A servo motor's encoder sits behind its rear shield and needs a cover that keeps coolant spray out (IP65) and carries the signal socket. Take the shield's rear face as z = 0, distances rearward, and the shaft's axis as centre.

- Shield: spigot 71.94 across, 5.5 long, with an O-ring. M3 threads on an 86 mm circle, at 32° from the horizontal and every 90°. A 3 mm pin stands 4 mm out at radius 43, 58°. Angles run anticlockwise, seen from the shaft's output end.
- Encoder: 48 across, ending at 31 mm; its plug and folded cores reach 45 mm.
- Socket, facing up, centred at 21.5 mm: flange 38 square on a 1 mm rubber gasket, four M3 screws 31 apart, solder cups 8 mm below the flange. The encoder's plug, 20 mm wide, comes down through the opening under it.
- Room: 50 mm rearward, which is what the motor's length of 298 leaves, and 60 above the axis.

The cover comes off for encoder service. Build rate: 12,000 a year.

The shape joins a round cup, a square socket block and a foot for the screws. I die-cast it in A380 in one piece. The core forms the cup's inside, and one slide forms the well under the socket.

The cup is 46.5 mm deep inside, just past the folded cores, and 50 outside. Its wall is about 3.5 mm. At the mouth it is bored to 72 mm for the spigot and O-ring.

The socket's face is milled 53.5 mm above the axis. The well is 34 mm wide, so the plug passes, and bosses in its corners hold blind M3 threads. One side of the block is scalloped to free the screw beside it.

The foot is 8 mm thick. Its screws lie outside the seal, so their holes can't leak inward. A blind hole over the pin keeps the socket upright. Fins and pads on the sides have 0.75° of draft. Paint is masked off the joint faces.

The part in CadQuery (millimetres):

```python
"""Encoder cap. z = 0 is the foot, on the shield's rear face. The cap runs rearward toward -z, and y is up.

HOUSING_X, CAP_X and SIGNAL_X are places along the shaft, counted forward from the motor's mounting face.
"""

import math
import cadquery as cq

FRAME = 130
FLANGE_T = 14
HOUSING_L, REAR_T, CAP_L = 165, 12, 50
HOUSING_X = -FLANGE_T - HOUSING_L  # the housing's rear face
CAP_X = HOUSING_X - REAR_T  # the cap's foot
STOCK = 0.5
PIN_HOLE = 3.2
PIN_ROOM = 5
END_PLAY = 0.5
CAP_D, CAP_END_D, CAP_EDGE_R, DISH_D, DISH_DEEP = 78, 75, 1.5, 69, 0.6
CAP_BORE, CAP_INSIDE_L = 70.8, 46.5
FOOT, FOOT_ARM, FOOT_CORNER, FOOT_T, FOOT_R = 41, 27, 29.5, 8, 1.1
FINS, FIN_T, FIN_L, PAD_W, FIN_DRAFT = (-25.7, -19.8, -13.9, 13.9), 2.6, 41.5, 18, 0.75
BLOCK_W, BLOCK_H, BLOCK_L, SCALLOP_D = 41.5, 53.5, 42, 8
FIN_EDGE_R, FIN_BLEND, BLOCK_BLEND = 0.4, 0.8, 1.5
CAP_CIRCLE, CAP_ANGLE = 86, 32
CAP_REGISTER_D = 72
CAP_REGISTER_L = 5.5
CAP_PIN_ANGLE = 58
M3_HOLE, M3_THREAD_L, M3_DRILL_L = 3.4, 8, 10.5
SIGNAL_X = -212.5
WELL_W = 34
WELL_BETWEEN = 25
WELL_DRAFT = 1.5
SOCKET_HOLES = 31


def slope(degrees):
    return math.tan(math.radians(degrees))


def polar(radius, degrees):
    return radius * math.cos(math.radians(degrees)), radius * math.sin(math.radians(degrees))


def circle_of(diameter, count, first=0):
    return [polar(diameter / 2, first + 360 * k / count) for k in range(count)]


CAP_SCREWS = circle_of(CAP_CIRCLE, 4, CAP_ANGLE)
CAP_PIN = polar(CAP_CIRCLE / 2, CAP_PIN_ANGLE)
SOCKET_SCREWS = [(i * SOCKET_HOLES / 2, j * SOCKET_HOLES / 2) for i in (-1, 1) for j in (-1, 1)]


def quarter_turns(x, y, count):
    return quarter_turns(-y, x, count - 1) if count else (x, y)


def four_quarters(quarter):
    """A sketch through the corners of one quarter, repeated around the centre."""
    points = [quarter_turns(*p, k) for k in range(4) for p in quarter]
    return cq.Sketch().polygon([*points, points[0]])


def turned(points):
    """A half section through (radius, z) corners, revolved about z."""
    return cq.Workplane("XZ").polyline(points).close().revolve(360, (0, 0, 0), (0, 1, 0))


def notched_square(half, flat, corner, radius):
    """A square whose corners are cut back to channels with a slanted floor."""
    quarter = [(half, flat), (corner, flat), (flat, corner), (flat, half)]
    return four_quarters(quarter).vertices().fillet(radius)


def drilled(d, depth, thread=None, thread_l=0):
    """A blind hole from z = 0 down, with the drill's point and a thread at its major diameter."""
    top = [(thread / 2, 0), (thread / 2, -thread_l), (d / 2, -thread_l)] if thread else [(d / 2, 0)]
    return turned([(0, 0), *top, (d / 2, -depth), (0, -depth - d / 2 / slope(70))])


def tapped_hole(thread, pitch, thread_l, depth):
    return drilled(thread - pitch, depth, thread, thread_l)


def register_bore(d, length, z, way):
    """Corners of the bore that takes the shield's spigot, from its mouth at z."""
    return [(d / 2 + 0.4, z), (d / 2, z + way), (d / 2, z + way * (length + END_PLAY))]


WELL_Z = SIGNAL_X - CAP_X


def blend(cap, cup, feature, radius):
    """Rounds the corners where a feature meets the cap's cup."""
    def between(edge):
        middle = cq.Vertex.makeVertex(*edge.positionAt(0.5).toTuple())
        return all(body.val().distance(middle) < 1e-3 for body in (feature, cup))

    return cap.edges().filter(between).fillet(radius)


def cap_outside():
    """The cap's outer shape, with stock on its foot and on top of the socket block."""
    foot = cq.Plane(origin=(0, 0, STOCK), xDir=(1, 0, 0), normal=(0, 0, -1))  # its y is the cap's -y
    # Each side has a pad and four fins, and a screw where two more fins would be; on top, the socket block leaves room for one fin
    ribs = [(side, y, FIN_T) for side in (0, 2, 3) for y in FINS] + [(side, 0, PAD_W) for side in (0, 2, 3)] + [(1, FINS[0], FIN_T)]
    cup = turned([(0, STOCK), (CAP_D / 2, STOCK), (CAP_END_D / 2, -CAP_L), (DISH_D / 2 + DISH_DEEP, -CAP_L),
                  (DISH_D / 2, DISH_DEEP - CAP_L), (0, DISH_DEEP - CAP_L)])
    cup = cup.faces("<Z").edges(cq.selectors.RadiusNthSelector(-1)).fillet(CAP_EDGE_R)
    cap = cup
    for side, y, width in ribs:
        rib = (
            cq.Workplane(foot)
            .pushPoints([(FOOT - 10, -y)])
            .placeSketch(cq.Sketch().rect(20, width).vertices().fillet(FOOT_R))
            .extrude(FIN_L + STOCK, taper=FIN_DRAFT)
            .faces("<Z").edges().fillet(FIN_EDGE_R)
            .rotate((0, 0, 0), (0, 0, 1), 90 * side)
        )
        cap = blend(cap.union(rib), cup, rib, FIN_BLEND)
    block = (
        cq.Workplane(foot)
        .pushPoints([(0, -(BLOCK_H + 2 * STOCK) / 2)])
        .placeSketch(cq.Sketch().rect(BLOCK_W, BLOCK_H + 2 * STOCK).vertices().fillet(1))
        .extrude(BLOCK_L + STOCK, taper=FIN_DRAFT)
    )
    cap = blend(cap.union(block), cup, block, BLOCK_BLEND)
    cap = cap.union(
        cq.Workplane(foot)
        .placeSketch(notched_square(FOOT, FOOT_ARM, FOOT_CORNER, FOOT_R))
        .extrude(FOOT_T + STOCK, taper=FIN_DRAFT)
    )
    # The block is scalloped for the screw beside it
    scallop = (
        turned([(0, 0), (SCALLOP_D / 2, 0), (SCALLOP_D / 2 + 0.5, -BLOCK_L), (0, -BLOCK_L)])
        .translate((*CAP_SCREWS[1], -FOOT_T))
        .cut(cq.Workplane("XY").circle(CAP_D / 2).extrude(-CAP_L - FOOT_T))
    )
    return cap.cut(scallop)


def cap_room():
    """What the core forms"""
    room = turned([(0, STOCK), (CAP_BORE / 2, STOCK), (CAP_BORE / 2 - 1.3, -CAP_INSIDE_L), (0, -CAP_INSIDE_L)])
    return room.faces("<Z").edges().fillet(2)


def well_section():
    """The way for the leads under a socket, with a boss in each corner for a screw"""
    wall, boss = WELL_W / 2, WELL_BETWEEN / 2
    bosses = cq.selectors.BoxSelector((-boss - 0.1, -boss - 0.1, -1), (boss + 0.1, boss + 0.1, 1))
    return (
        four_quarters([(wall, boss), (boss, boss), (boss, wall)])
        .vertices(">X or <X or >Y or <Y").fillet(1.2)
        .reset()
        .vertices(bosses).fillet(2.5)
    )


def cap_well():
    """What the slide forms."""
    return (
        cq.Workplane("XZ", origin=(0, BLOCK_H + 2 * STOCK, WELL_Z))
        .placeSketch(well_section())
        .extrude(BLOCK_H - 25, taper=WELL_DRAFT)
    )


bore = register_bore(CAP_REGISTER_D, CAP_REGISTER_L, 0, -1)
cap = cap_outside().cut(cap_room()).cut(cap_well())
cap = cap.cut(turned([(0, 2), (FRAME, 2), (FRAME, 0), *bore, (0, bore[-1][1])]))
cap = cap.cut(cq.Workplane("XY").box(FRAME, 5, FRAME).translate((0, BLOCK_H + 5 / 2, WELL_Z)))
socket_hole = tapped_hole(3, 0.5, M3_THREAD_L, M3_DRILL_L).rotate((0, 0, 0), (1, 0, 0), -90)
for x, z in SOCKET_SCREWS:
    cap = cap.cut(socket_hole.translate((x, BLOCK_H, WELL_Z + z)))
cap = cap.cut(cq.Workplane("XY").pushPoints(CAP_SCREWS).circle(M3_HOLE / 2).extrude(-FOOT_T))
cap = cap.cut(drilled(PIN_HOLE, PIN_ROOM).translate((*CAP_PIN, 0)))

result = cap
```
